Three levelling spindles, M20 x 2.5, hold up a granite measuring table. Each needs a threaded seat on top of a stand rail, and this piece is that seat.

The rail is 60 mm square steel tube with 9 mm corner radii, already drilled 22 mm for the spindle. At the tightest place the spindle's axis is 45 mm from the face of a stand leg, measured along the rail. A jam nut, 30 mm across flats, locks the spindle from above. The greatest load is 5 kN straight down. The seat is welded on, and the whole stand is then powder coated. Quantity: 600 a year.

The plate has to give the spindle a long thread and lie flat for welding. I make it from 20 mm S235 plate, so the M20 thread is a full diameter long. Over half the thread's cylinder, 5,000 / (0.5 × π × 17 × 20) is about 9 MPa.

Its width is 40 mm. The rail's flat is 60 − 2 × 9 = 42 mm, so both long edges still land on flat steel, and the jam nut's 34.6 mm corners stay on the plate. Along the rail it is 70 mm, which leaves 10 mm to the leg for the torch and gives two long weld runs.

The outline is laser cut with 5 mm corners; the hole is then drilled and tapped. The thread is masked during coating, since 80 µm of powder would jam the spindle.

The part in CadQuery (millimetres):

```python
"""Support plate."""

import cadquery as cq

END_CAP_T = 20
SUPPORT_PLATE = (70, 40)
SPINDLE_M = 20


def make_support_plate():
    return (
        cq.Workplane("XY")
        .rect(*SUPPORT_PLATE)
        .extrude(END_CAP_T)
        .edges("|Z")
        .fillet(5)
        .cut(cq.Workplane("XY").circle(SPINDLE_M / 2).extrude(END_CAP_T))
    )


result = make_support_plate()
```
